- Closes the top of a small robot's torso and carries its turning head.
- Datum: neck axis, on this part's underside; y to the back.
- Above: the neck servo's 20 mm horn, with four M2 threads on a 14 mm circle, at 45° to the centreline, and a centre screw.
- Below, in front: a ledge with M2 threads at x = ±24, y = -14.5. The front plate's outer face is at y = -22.
- Behind: the back plate's inner face at y = 20, with holes for M2.5 screws at x = ±25.5, 8 mm below the datum. The screws enter from behind and need threads here.
- Side walls: outer faces at x = ±49, tops level with the datum. Their flanges lie on the back plate from x = ±33.5 outward, and the rubber edge of a window in that plate reaches out to x = ±17.5; the tabs must fit between.
- Underneath: the two shoulder servos, 0.5 mm below the datum, from x = ±7.5 to ±47.5 and from y = -10 to 10. Their lead grommets, 5.4 mm in x and 3 mm in y, stand at x = ±13.5, y = 0 and reach 1 mm above the datum.
- Flat servo leads, 3.9 mm wide, rise from these grommets beside the neck and turn back down near x = ±13, y = 13. Others pass down behind the neck.
- Load: 1.67 N m about the neck if the head is blocked.
- Quantity: 2,000 a year.

One piece must meet a horizontal ledge and a vertical plate, so I cut it from 1.5 mm 5052 aluminium by laser and bend down two tabs in one stroke. It is tumbled and anodised.

A blocked head puts 1.67 / (4 × 0.007) = 60 N on each horn screw, or 20 MPa of bearing pressure on the sheet. The 7.2 mm centre hole leaves the horn's own screw within reach.

The tabs are 15 mm wide and lie flat on the back plate. Each has a 4.2 mm hole for a press-in M2.5 nut, because 1.5 mm of sheet holds too few threads. A bend lies between these screws and those of the ledge, so the ledge holes are opened to 2.8 mm to absorb its error. A second pair of such holes lies farther back.

The lead slots are 6 mm wide and open at the rear, so leads are laid in sideways and their plugs need not pass. Between them the plate stops at y = 12, which leaves the way behind the neck free.

The part in FreeCAD (millimetres):

```python
"""Top plate. Its underside lies at z = 112, not at 0; x and y are measured from the neck axis."""

import math
import FreeCAD as App
import Part
from FreeCAD import Vector

BLACK_T = 1.5  # this plate, the back plate and the side walls
FRONT_T = 2  # the front plate, which is tapped M2
M2_HOLE = 2.4
CLINCH_HOLE = 4.2
M2_WIDE = 2.8  # where a bend lies between one screw and the next
SERVO_H = 40
SERVO_FACE = SERVO_H / 2
HORN_PCD = 14
HORN_FACE = 26.5
FORK_REACH = 23
FORK_EYE = 7.2
SHOULDER_X = 77
FRONT_Y = SERVO_FACE + FRONT_T
SIDE_X = SHOULDER_X - FORK_REACH - (HORN_FACE - SERVO_FACE)
TORSO_X = SIDE_X + BLACK_T
DECK_Z = 112
TORSO_TOP = DECK_Z + BLACK_T
TAB_SCREW, TAB_W, TAB_LOW = (25.5, 104), 15, 98.5
DECK_SCREW = (24, -14.5)
DECK_SPARE = (24, 11.5)
DECK_SLOT, DECK_NOTCH_Y = (10.5, 16.5, -3.5), 12  # ways for the shoulder and head leads


def both_sides(points):
    return [(side * x, y) for x, y in points for side in (-1, 1)]


def symmetric(half):
    """The outline of which this is the half at +x."""
    return [*half, *((-x, y) for x, y in reversed(half) if x)]


def strip(path, t, width):
    """Strip, centred on x = 0, whose outer face follows the (y, z) path, turning right at each bend."""
    outer = [Vector(0, y, z) for y, z in path]
    normals = [(b - a).normalize().cross(Vector(1, 0, 0)) for a, b in zip(outer, outer[1:])]
    inner = [p + (m + n) * (t / (1 + m.dot(n))) for p, m, n in zip(outer, normals[:1] + normals, normals + normals[-1:])]
    section = Part.Face(Part.makePolygon([*inner, *reversed(outer), inner[0]]))
    solid = section.translated(Vector(-width / 2, 0, 0)).extrude(Vector(width, 0, 0))
    solid = solid.makeFillet(2 * t, edges_at(solid, outer[1:-1]))
    return solid.makeFillet(t, edges_at(solid, inner[1:-1]))


def edges_at(shape, points):
    return [e for e in shape.Edges if any(e.CenterOfMass.distanceToPoint(p) < 0.01 for p in points)]


back, (slot_in, slot_out, slot_end) = SERVO_FACE - 2 * BLACK_T, DECK_SLOT
half = [(TORSO_X, -FRONT_Y), (TORSO_X, back), (slot_out, back), (slot_out, slot_end), (slot_in, slot_end), (slot_in, DECK_NOTCH_Y)]
deck = [Vector(x, y, DECK_Z) for x, y in symmetric(half)]
plate = Part.Face(Part.makePolygon(deck + deck[:1])).extrude(Vector(0, 0, BLACK_T))
plate = plate.makeFillet(1.2, [e for e in plate.Edges if e.BoundBox.ZLength > BLACK_T / 2])

holes = [Part.makeCylinder(FORK_EYE / 2, BLACK_T, Vector(0, 0, DECK_Z))]
for angle in (45, 135, 225, 315):
    a = math.radians(angle)
    centre = Vector(HORN_PCD / 2 * math.cos(a), HORN_PCD / 2 * math.sin(a), DECK_Z)
    holes.append(Part.makeCylinder(M2_HOLE / 2, BLACK_T, centre))
for x, y in both_sides([DECK_SCREW, DECK_SPARE]):
    holes.append(Part.makeCylinder(M2_WIDE / 2, BLACK_T, Vector(x, y, DECK_Z)))

tab = strip([(back - 1, TORSO_TOP), (SERVO_FACE, TORSO_TOP), (SERVO_FACE, TAB_LOW)], BLACK_T, TAB_W)
for x, z in both_sides([TAB_SCREW]):
    plate = plate.fuse(tab.translated(Vector(x, 0, 0)))
    holes.append(Part.makeCylinder(CLINCH_HOLE / 2, BLACK_T, Vector(x, SERVO_FACE, z), Vector(0, -1, 0)))

result = plate.cut(holes).removeSplitter()
Part.show(result)
```
